This is the end plate of a welding robot's wrist, giving tools a standard face to ISO 9409-1-50-4-M6: four M6 threads and a 6 mm dowel on a 50 mm circle, and a 31.5 mm centring bore. Its other side meets the wrist's end, 84 mm across with a 60 mm bore, four M4 threads on a 70 mm circle and a 4 mm dowel standing out on that circle midway between two threads, and the tool face may lie at most 15 mm beyond that end. An electrical socket with a 16 mm body and a 20 mm collar, 2.9 mm thick, sits in the middle under the tool's 3 mm spigot; a pull on the torch bends the joint with 90 N m, tools up to 86 mm across cover the whole face, and 200 are built a year.

Everything that must be true here is round and concentric, so I turn the plate from 6061-T6 bar, then drill, tap and ream it.

It is 12 mm thick between its faces, with a spigot of 59.97 mm, 3 mm long, in the wrist's bore. Over the spigot the metal is 15 mm thick, which leaves room for M6 threads 10 mm deep without breaking through.

The M4 screws go in from the tool side. Their counterbores are 5 mm deep for 4 mm heads, so the tool sits flat over them. Under 90 N m the worst screw sees about 750 N, well below a preload near 6 kN.

The centring bore is 6 mm deep: 3 mm for the tool's spigot and 2.9 for the socket's collar, which the tool so shuts in. The wrist's dowel slides into a 4.02 mm hole, so the flange comes off easily. The rim is turned down to 80 mm next to the wrist.

CAD program (CadQuery, mm):

```python
"""Tool flange. z runs from the wrist's centre toward the tool: the wrist's end is at 168, the tool face at 180."""

import math
import cadquery as cq

FLANGE_REACH = 180  # wrist centre to the tool flange
SLIP = 0.03  # taken off a spigot or a bonded seat
HEAD_BORE = 60
HEAD_END = 168
HEAD_PCD = 70
HEAD_M = 4
HEAD_N = 4
FLANGE_D, FLANGE_GROOVE, FLANGE_SINK = 84, 80, 5
ISO_PCD, ISO_M, ISO_THREAD, ISO_CENTRE, ISO_DOWEL = 50, 6, 10, 31.5, 6  # ISO 9409-1-50-4-M6
TOOL_SOCKET_D = 16
SLIDING_DOWEL_HOLE = 4.02  # a stock oversize reamer: each dowel is tight in one piece and slides into the other
PITCH = {2: 0.4, 2.5: 0.45, 3: 0.5, 4: 0.7, 5: 0.8, 6: 1, 8: 1.25, 16: 1.5, 23: 1}
CLEAR = {2.5: 2.9, 3: 3.4, 4: 4.5, 5: 5.5, 6: 6.6, 8: 9}
SINK = {3: 6.5, 4: 8, 5: 10, 6: 11, 8: 15}  # counterbores


def sin(angle):
    return math.sin(math.radians(angle))


def cos(angle):
    return math.cos(math.radians(angle))


def tan(angle):
    return math.tan(math.radians(angle))


def spots(pcd, angles):
    return [(pcd / 2 * cos(a), pcd / 2 * sin(a)) for a in angles]


def evenly(count, start=0):
    return [start + 360 * k / count for k in range(count)]


def drill_depth(m, thread):
    """A blind thread's hole is three pitches deeper."""
    return thread + 3 * PITCH[m]


def turned(points):
    """A round piece, from the (diameter, z) corners of its half section."""
    section = cq.Workplane("XZ").polyline([(d / 2, z) for d, z in points]).close()
    return section.revolve(360, (0, 0, 0), (0, 1, 0))


def from_profile(outside, inside):
    """A round piece from its outside and its inside, both listed with z rising."""
    return turned(outside + inside[::-1])


def blind_thread(m, thread):
    """A tapped hole from z = 0 down, with its drilled end."""
    core, deep = m - PITCH[m], drill_depth(m, thread)
    return turned([(0, 0), (m, 0), (m, -thread), (core, -thread), (core, -deep), (0, -deep - core / 2 / tan(70))])


def mouth(d, z, way):
    """The chamfered end of a bore that opens up (1) or down (-1), with z rising."""
    return [(d, z - 0.3 * way), (d + 0.6, z)][::way]


HEAD_HOLES = spots(HEAD_PCD, evenly(HEAD_N, 45))
HEAD_DOWEL_HOLE = spots(HEAD_PCD, [0])
ISO_HOLES = spots(ISO_PCD, evenly(4))
ISO_DOWEL_HOLE = spots(ISO_PCD, [45])


def flange_profile():
    spigot = HEAD_BORE - SLIP
    outside = [(spigot - 1, HEAD_END - 3), (spigot, HEAD_END - 2.5), (spigot, HEAD_END), (FLANGE_GROOVE, HEAD_END), (FLANGE_GROOVE, HEAD_END + 5),
               (FLANGE_D, HEAD_END + 7), (FLANGE_D, FLANGE_REACH - 0.5), (FLANGE_D - 1, FLANGE_REACH)]
    inside = [*mouth(TOOL_SOCKET_D, HEAD_END - 3, -1), *mouth(TOOL_SOCKET_D, FLANGE_REACH - 6, 1), (ISO_CENTRE, FLANGE_REACH - 6), (ISO_CENTRE, FLANGE_REACH - 0.5), (ISO_CENTRE + 1, FLANGE_REACH)]
    return outside, inside


flange = from_profile(*flange_profile())

thread = blind_thread(ISO_M, ISO_THREAD)
for x, y in ISO_HOLES:
    flange = flange.cut(thread.translate((x, y, FLANGE_REACH)))

tool_face = cq.Workplane("XY", origin=(0, 0, FLANGE_REACH))
flange = (
    flange.copyWorkplane(tool_face)
    .pushPoints(HEAD_HOLES)
    .cboreHole(CLEAR[HEAD_M], SINK[HEAD_M], FLANGE_SINK)
    .copyWorkplane(tool_face)
    .pushPoints(ISO_DOWEL_HOLE)
    .hole(ISO_DOWEL)
    .copyWorkplane(tool_face)
    .pushPoints(HEAD_DOWEL_HOLE)
    .hole(SLIDING_DOWEL_HOLE)
)

result = flange
```
